Design the rolling element that carries radial load between a 60 mm h5 shaft, hardened to at least 58 HRC, and a hard 67.04 mm raceway, with 0.04 mm of nominal play on the shaft diameter. Thirty of them share the load, so the most heavily loaded one sees about 1.7 kN running and 5 kN in a shock, with the shaft tilted by up to 1 in 2,000. Two ribs stand 27 mm apart and the raceway is plain over the 25.8 mm between their undercuts; a cage guides each element in a 27 mm long window, 3.7 mm wide at the pitch circle, with 0.6 mm corner radii, and total end play should be 0.1 to 0.3 mm. It runs in gearbox oil at up to 110 °C, and 1,500,000 are needed a year.

The diameter follows from the gap: (67.04 − 60 − 0.04) / 2 = 3.5 mm. A length of 26.8 mm leaves 0.2 mm of end play between the ribs.

At 1.5 million a year the blank should come from wire with almost no waste, so it is cropped and squared in a cold header, which also forms the 0.6 mm edge radii. The steel is 100Cr6, hardened, ground and barrel polished. The radii leave 25.6 mm to bear, just inside the 25.8 mm of plain raceway.

A straight cylinder would press hardest at its ends, and more so on a tilted shaft. The last 3 mm of each end therefore falls along an arc. Where the edge radius begins, 12.8 mm from the middle, the relief is 0.013 mm, while a tilt of 1 in 2,000 takes up only 0.006 mm. The arc starts tangent to the body, so it leaves no step to mark the shaft.

The model, in CadQuery:

```python
"""Needle roller. Axis along z, origin at mid-length."""

import math

import cadquery as cq

ROLLER_D = 3.5
ROLLER_L = 26.8  # both ends ground
ROLLER_EDGE_R = 0.6
CROWN_L = 3  # each end is relieved along an arc, so that its edge takes no peak of load
CROWN_DROP = 0.02  # on the radius

radius, end = ROLLER_D / 2, ROLLER_L / 2

# the crown arc is tangent to the cylinder
crown_r = (CROWN_L**2 + CROWN_DROP**2) / (2 * CROWN_DROP)
crown_x, crown_z = radius - crown_r, end - CROWN_L

# the edge radius is tangent to the crown arc and to the end face
edge_dx = math.sqrt((crown_r - ROLLER_EDGE_R) ** 2 - (CROWN_L - ROLLER_EDGE_R) ** 2)
edge_x = crown_x + edge_dx
ratio = crown_r / (crown_r - ROLLER_EDGE_R)
tangent_x = crown_x + edge_dx * ratio
tangent_z = crown_z + (CROWN_L - ROLLER_EDGE_R) * ratio

roller = (
    cq.Workplane("XZ")
    .moveTo(0, -end)
    .lineTo(edge_x, -end)
    .tangentArcPoint((tangent_x, -tangent_z), relative=False)
    .tangentArcPoint((radius, -crown_z), relative=False)
    .lineTo(radius, crown_z)
    .tangentArcPoint((tangent_x, tangent_z), relative=False)
    .tangentArcPoint((edge_x, end), relative=False)
    .lineTo(0, end)
    .close()
    .revolve(360, (0, 0, 0), (0, 1, 0))
)

result = roller
```
